- Hangs a hollow plastic arm from the shoulder of a robot's torso. Datum: the torso's centreline; heights from the floor, in mm.
- The shoulder slopes down outward at 21.8 degrees. Two M4 inserts are set square to it, 189 out, at height 955.7, 36 apart fore and aft.
- A round collar rises inboard of them, its surface 161 out at height 986. It blends into the shoulder with a 16 radius.
- The arm's inner wall starts 221 out and has a slot 44 wide and 6 high. The underside of the arm's top is level, at 953.
- An M5 screw comes down through the arm's top, 236 out. Fore and aft, the screw and the slot lie midway between the inserts.
- A hand leaning on the arm's tip can pull the strap up with 53 N.
- In full view. 24 a year.

The strap follows the shoulder, turns up beside the collar, 2 mm clear of it at the middle, and ends in a level tab inside the arm. It is 84 mm wide on the shoulder and narrows to a 40 mm tab for the slot. The tab's top lies against the arm's roof, and a pressed-in M5 nut under it takes the screw, because nobody can hold a nut inside a closed arm.

Steel of 1.9 mm is thin enough for the slot. The 53 N pull acts 47 mm from the M4 screws: 2,490 / 45 mm³ = 55 MPa across their holes. The strap is laser-cut flat and bent twice at a 16 mm radius, to match the blend under the collar. It is then tumbled and painted, as people touch it. The two upper corners beside the collar are cut to a 5 mm radius. The strap is flat and the collar round, so square corners would stand over 6 mm off it, where a hand can catch, and tumbling only takes off the burr.

The model, in FreeCAD:

```python
"""Shoulder strap. Lies on the shoulder, turns up the collar, and carries the arm on its tab."""

import math
import FreeCAD as App
import Part
from FreeCAD import Vector

LIGHT = 1.9
PLATE = 4.76
PANEL_WALL = 3
BASE_TOP = 605
RECESS = PANEL_WALL
WAIST = BASE_TOP - RECESS
BACK_R = 188
TORSO_HALF = 213
CHEST_TOP = 992
SHOULDER_ARCH = 510
COLLAR_BLEND = 16
BACK_DRAFT = 4
RIVET_NUT_HEAD = 1.5
ARM_IN = TORSO_HALF + 2 * RIVET_NUT_HEAD + PLATE
ARM_TOP = 956
ARM_WALL = 3
STRAP_W = 84
STRAP_TAB = 40
STRAP_TIP = 245
STRAP_TOP = 986
STRAP_CORNER_R = 5  # the upper corners stand off the round collar, within reach of hands
STRAP_SCREW_X = 189
STRAP_PITCH = 36
ARM_BOLT_X = 236
CLEAR = {3: 3.4, 4: 4.5, 5: 5.5, 6: 6.6, 8: 9}  # clearance holes
CLINCH = {3: (4.2, 6.3, 1.5), 4: (5.4, 7.9, 2), 5: (6.4, 8.7, 2), 6: (8.7, 11, 4)}  # self-clinching nuts: hole, body, height
SIDES = (-1, 1)  # the two ways along y, fore and aft


def sin(degrees):
    return math.sin(math.radians(degrees))


def cos(degrees):
    return math.cos(math.radians(degrees))


def tan(degrees):
    return math.tan(math.radians(degrees))


def outline(corners):
    """A face in the XZ plane with (x, z) or (x, z, radius) corners."""
    points = [Vector(c[0], 0, c[1]) for c in corners]
    ends, arcs = [], []
    for i, corner in enumerate(corners):
        point = points[i]
        if len(corner) < 3:
            ends.append((point, point))
            arcs.append(None)
            continue
        radius = corner[2]
        back = (points[i - 1] - point).normalize()
        ahead = (points[(i + 1) % len(points)] - point).normalize()
        half = back.getAngle(ahead) / 2
        start = point + back * (radius / math.tan(half))
        end = point + ahead * (radius / math.tan(half))
        middle = point + (back + ahead).normalize() * (radius / math.sin(half) - radius)
        ends.append((start, end))
        arcs.append(Part.Arc(start, middle, end).toShape())
    edges = []
    for i, arc in enumerate(arcs):
        if arc:
            edges.append(arc)
        edges.append(Part.LineSegment(ends[i][1], ends[(i + 1) % len(ends)][0]).toShape())
    return Part.Face(Part.Wire(edges))


def bent(points, thickness, radius):
    """The section of a bent sheet: the points run along one face, and the metal lies to their left."""
    ways = [Vector(b[0] - a[0], b[1] - a[1], 0).normalize() for a, b in zip(points, points[1:])]
    near, far = [], []
    for point, before, after in zip(points, [ways[0], *ways], [*ways, ways[-1]]):
        mitre = Vector(-before.y - after.y, before.x + after.x, 0) * (thickness / (1 + before.dot(after)))
        turn = before.cross(after).z
        radii = [(), ()] if abs(turn) < 1e-6 else [(radius + thickness,), (radius,)][:: 1 if turn > 0 else -1]
        near.append((*point, *radii[0]))
        far.append((point[0] + mitre.x, point[1] + mitre.y, *radii[1]))
    return outline(near + far[::-1])


def holes(part, places, way, diameter, depth):
    """The part with holes; each runs depth deep from its place, against way."""
    return part.cut([Part.makeCylinder(diameter / 2, depth + 2, place + way * 2, way * -1) for place in places])


def slab(x, y, z):
    """A box between two values on each axis."""
    return Part.makeBox(x[1] - x[0], y[1] - y[0], z[1] - z[0], Vector(x[0], y[0], z[0]))


def back_r(z):
    """Radius of the torso's round back, which runs on as the collar."""
    return BACK_R - (z - WAIST) * tan(BACK_DRAFT)


STRAP_SLOPE = math.degrees(math.asin(STRAP_SCREW_X / SHOULDER_ARCH))
STRAP_SEAT = (STRAP_SCREW_X, CHEST_TOP - SHOULDER_ARCH * (1 - cos(STRAP_SLOPE)))
STRAP_NORMAL = Vector(sin(STRAP_SLOPE), 0, cos(STRAP_SLOPE))
STRAP_HOLES = [Vector(STRAP_SEAT[0], s * STRAP_PITCH / 2, STRAP_SEAT[1]) for s in SIDES]

level, upright = ARM_TOP - ARM_WALL - LIGHT, back_r(STRAP_TOP) + 2
on_slope = lambda x: (x, STRAP_SEAT[1] - (x - STRAP_SEAT[0]) * tan(STRAP_SLOPE))
knee = STRAP_SEAT[0] + (STRAP_SEAT[1] - level) / tan(STRAP_SLOPE)

section = bent([(upright, STRAP_TOP), on_slope(upright), (knee, level), (STRAP_TIP, level)], LIGHT, COLLAR_BLEND)
section.translate(Vector(0, -STRAP_W / 2, 0))
strap = section.extrude(Vector(0, STRAP_W, 0))
for s in SIDES:
    strap = strap.cut(slab((ARM_IN - 1, STRAP_TIP + 1), sorted((s * STRAP_TAB / 2, s * STRAP_W)), (level - 1, ARM_TOP)))
upper_corners = [
    e for e in strap.Edges
    if e.CenterOfMass.z > STRAP_TOP - 0.01 and abs(e.CenterOfMass.y) > STRAP_W / 2 - 0.01
]
strap = strap.makeFillet(STRAP_CORNER_R, upper_corners)
strap = holes(strap, [hole + STRAP_NORMAL * LIGHT for hole in STRAP_HOLES], STRAP_NORMAL, CLEAR[4], 3)
strap = holes(strap, [Vector(ARM_BOLT_X, 0, ARM_TOP)], Vector(0, 0, 1), CLINCH[5][0], 8)

result = strap
Part.show(result)
```
